This guide holds the sliding support under one fork leg of a motorcycle. A shank 20 mm square, with corners of 2 mm radius, stands on its corner and slides through it by 40 mm. The shank carries a 27 mm round cone, which must stop against the guide's end when its axis is 44.5 mm from the guide's middle. At the other extreme, 84.5 mm out, the cone bears 1.47 kN downward. A clamp screw enters through the middle of one lower face, in a nut whose pilot is 10.4 mm across, and pushes with up to 4.2 kN. From below, another face rests on a slanted frame end of about 43 x 18 mm. The inside gets 0.08 mm of paint, and the shank must still slide. 20,000 a year.

Stock square tube does nearly all of this: 25 x 25 x 2 mm in S235, sawn to length. Its 21 mm inside leaves 1 mm of play round the shank, and a little over 0.8 mm after painting. Its inner corners have a 1 mm radius, so they clear the shank's 2 mm ones.

The cone's stop fixes the length: 44.5 less the cone's radius of 13.5 is 31 mm from the middle, so 62 mm in all. That also gives the shank a long hold when the cone is far out.

The outer corners' 3 mm radius leaves a flat of 19 mm. The 18 mm frame end fits on it with 0.5 mm to spare on each side, so a weld with 2 mm legs runs 1.5 mm on to the rounded corners. They fall away by only 0.4 mm there, which the bead fills. One 10.5 mm hole in the middle of a face takes the nut's pilot and centres it for welding. The hole goes through that wall only, so the opposite wall stays whole where the clamped shank presses.

CAD program (CadQuery, mm):

```python
"""Sleeve: the guide, along x with its middle at the origin. The nut's face, one of the two lower ones in use, is drawn on top."""

import cadquery as cq

SLEEVE_W, SLEEVE_R, SLEEVE_L = 25, 3, 62
SLEEVE_WALL = 2
PILOT_HOLE = 10.5

bore_w = SLEEVE_W - 2 * SLEEVE_WALL
bore = (
    cq.Workplane("XY")
    .box(SLEEVE_L, bore_w, bore_w)
    .edges("|X")
    .fillet(SLEEVE_R - SLEEVE_WALL)
)
pilot = cq.Workplane("XY").circle(PILOT_HOLE / 2).extrude(SLEEVE_W)

sleeve = (
    cq.Workplane("XY")
    .box(SLEEVE_L, SLEEVE_W, SLEEVE_W)
    .edges("|X")
    .fillet(SLEEVE_R)
    .cut(bore)
    .cut(pilot)
)

result = sleeve
```
